Design one half of a fitting that joins a cross-tube to a leaning drone leg. Both tubes are 14 × 1.5 mm aluminium, with their axes in one plane.

Datum: where the axes cross; x runs up the leg, z is square to the plane. The cross-tube leaves at 66° from x, towards +y, and ends just clear of the leg. The leg has a 4.2 mm cross hole along z at the datum; the cross-tube has one 20 mm out along its axis.

Your half covers the +z side. Its partner covers the other, ends 0.5 mm short of the plane, shares the load equally, and takes 2.9 mm thread-forming screws at (20, 13) and (−8.4, 13).

In a hard landing the cross-tube may pull with 1,000 N. The joint must fix the tube's height on the leg without measuring. Outdoors; 600 a year.

The joint must locate as well as grip, so the half is a shell with pegs, moulded in PA6-GF30. All of it faces along z, so a plain two-part mould opens straight.

Two 3.8 mm pegs enter the tubes' holes. One sets the height on the leg and the other holds the cross-tube. With both halves sharing, that second peg carries 500 N: 500 / 11.3 mm² = 44 MPa in shear.

The shell is 2.75 mm thick. It covers the leg from x = −14 to 24, further on the side of the sharp corner, where one screw sits 20 mm up. The branch is 30 mm long, well past its peg. A 2.25 mm web fills both corners and ties the screw bosses in.

The bosses are 7.5 mm across with 3.2 mm clearance holes, since the partner has the threads. This half also ends 0.5 mm short of the plane, so the screws close on the tubes and not on plastic.

The model, in CadQuery:

```python
"""Right slant half."""

import math
import cadquery as cq

SPLIT = 0.5  # each half of a clamp ends this short of the tube's axis
GEAR_D, GEAR_WALL = 14, 1.5
LEG_LEAN = 24
TEE_WALL, TEE_BRANCH, TEE_BOLT, TEE_BOSS, TEE_PAD = 2.75, 30, 13, 7.5, 4.5
PEG_AT = 20
PEG_D = 3.8
SLANT_RUN = (-14, 24)
SLANT = 90 - LEG_LEAN


def polar(r, angle):
    return r * math.cos(math.radians(angle)), r * math.sin(math.radians(angle))


def tee_bolts(angle):
    """The two screws lie in the corners between run and branch."""
    return [(TEE_BOLT / math.tan(math.radians(a / 2)), TEE_BOLT) for a in (angle, angle + 180)]


def tee_tubes(angle, run, r, past=0):
    """Run along X and branch at the angle, as solid rounds."""
    branch = (
        cq.Workplane("YZ")
        .circle(r - 0.01)
        .extrude(TEE_BRANCH + past)
        .rotate((0, 0, 0), (0, 0, 1), angle)
    )
    return (
        cq.Workplane("YZ", origin=(run[0] - past, 0, 0))
        .circle(r)
        .extrude(run[1] - run[0] + 2 * past)
        .union(branch)
    )


angle = SLANT
run = SLANT_RUN
pegs = [0, PEG_AT]

outside, inside, bolts = tee_tubes(angle, run, GEAR_D / 2 + TEE_WALL), tee_tubes(angle, run, GEAR_D / 2 + 0.01, 2), tee_bolts(angle)

flange = (
    cq.Workplane("XY")
    .polyline([
        (run[0] + 0.5, 0),
        (run[1] - 0.5, 0),
        (bolts[0][0] + 2, TEE_BOLT + 2),
        polar(TEE_BRANCH - 1, angle),
        (bolts[1][0] - 2, TEE_BOLT + 2),
    ])
    .close()
    .extrude(TEE_WALL)
)
boss = cq.Solid.makeCone(TEE_BOSS / 2, TEE_BOSS / 2 - 0.1, TEE_PAD)
bosses = cq.Workplane("XY").pushPoints(bolts).eachpoint(lambda loc: boss.moved(loc))
holes = cq.Workplane("XY").pushPoints(bolts).circle(3.2 / 2).extrude(TEE_PAD)
peg_rounds = (
    cq.Workplane("XY", origin=(0, 0, GEAR_D / 2 - GEAR_WALL - 0.3))
    .pushPoints([polar(r, angle) for r in pegs])
    .circle(PEG_D / 2)
    .extrude(2 * GEAR_WALL)
)
above = cq.Workplane("XY", origin=(0, 0, SPLIT)).box(200, 200, 50, centered=(True, True, False))

half = (
    outside
    .union(flange)
    .union(bosses)
    .cut(holes)
    .cut(inside)
    .union(peg_rounds)
    .intersect(above)
)

result = half
```
